Along the top and the bottom of a refrigerator door, a soft seal has to bridge the 12 mm between the door's rear face and the cabinet's steel front, drawn shut by a loose magnet strip of 9 × 3 mm that it carries. Measured from the seal's centreline, the steel ends 4.5 mm inward at the top and 1.5 mm at the bottom, followed by a flush PVC strip to at least 14 mm; the door has a groove on the centreline, 5 mm deep, with a 4 mm mouth that widens to 7 mm below 1.5 mm, and a glazing bead begins 13 mm inward. The upright seals it joins at the corners are 569 mm apart between centrelines, the chamber is at 2 to 8 °C in a humid room at 25 °C, and 6,000 pieces a year cover both places.

The seal must be soft in the cold and continuous round the corners. TPE does both: it extrudes as one section, and its 45° mitres can be melted together, which also shuts the magnet in.

The magnet's pocket is 9.4 × 3.3 mm, so the strip slides through the whole length. Only 0.7 mm of material lies between magnet and steel, because the pull drops quickly with distance. At the bottom, though, the steel ends 3 mm short of the strip's inner edge, so a third of the strip faces only PVC and the pull there is about a third weaker. Full pull needs the cabinet's steel to reach 3 mm further inward there, to 4.5 mm as at the top.

Between pocket and base is a hollow bellows with walls of about 0.5 mm and a 4 mm waist. It lets the pocket move to the steel where door and cabinet aren't quite parallel.

A thin lip reaches 12 mm inward, past the steel's edge and onto the PVC, and stops short of the glazing bead. Drawn free, it stands 0.6 mm beyond the sealing plane, so closing the door bends it and presses it down as a second seal.

The foot's 6.6 mm head squeezes through the 4 mm mouth and catches behind it. A base 16 mm wide keeps the seal upright.

The model, in OpenSCAD:

```openscad
// Short gasket.

$fn = 96;

WIDTH = 594;
SIDE = WIDTH / 2;
DOOR_FRONT = -52;
DOOR_THICK = 40;
DOOR_REAR = DOOR_FRONT + DOOR_THICK;
STILE_BODY = 25;
GASKET_X = SIDE - STILE_BODY / 2;
MAGNET_STRIP = [9, 3];
MAGNET_V = 9.8;

// A profile along z; it has this length at x = 0, and each end falls back by slope x.
module mitred(length, slope = 1) {
    intersection() {
        linear_extrude(2 * length, center = true)
            children();
        rotate([90, 0, 0])
            linear_extrude(120, center = true)
                polygon([for (p = [[-20, -1], [60, -1], [60, 1], [-20, 1]])
                    [p[0], p[1] * (length / 2 - slope * p[0])]]);
    }
}

function oblong(x0, x1, y0, y1) = [[x0, y0], [x1, y0], [x1, y1], [x0, y1]];

GASKET_HALF = [[0.8, -4.6], [3.3, -1.55], [1.8, -1.55], [1.8, 0], [8, 0], [8, 1.2], [2, 4.3], [5.4, 7.4]];  // dart and bellows
GASKET_LIP = [[5.4, 8.2], [12, 12.1], [11.7, 12.6], [5.4, 8.9]];  // the magnet pulls its pocket onto the steel, and this lip onto the PVC strip beside it
play = 0.2;  // the strip slides in freely, is mitred with its gasket, and is shut in by the welded corners
MAGNET_POCKET = oblong(-MAGNET_STRIP[0] / 2 - play, MAGNET_STRIP[0] / 2 + play,
                       MAGNET_V - MAGNET_STRIP[1] / 2 - 1.5 * play, MAGNET_V + MAGNET_STRIP[1] / 2);
GASKET_LENGTH = 2 * GASKET_X;

module gasket_section() {
    difference() {
        polygon(concat(
            GASKET_HALF,
            GASKET_LIP,
            [[5.4, -DOOR_REAR], [-5.4, -DOOR_REAR]],
            [for (i = [len(GASKET_HALF) - 1 : -1 : 0]) [-GASKET_HALF[i][0], GASKET_HALF[i][1]]]
        ));
        polygon(MAGNET_POCKET);
        polygon([[7.3, 1], [1.2, 4.2], [4.5, 7.3], [-4.5, 7.3], [-1.2, 4.2], [-7.3, 1]]);
    }
}

mitred(GASKET_LENGTH)
    gasket_section();
```
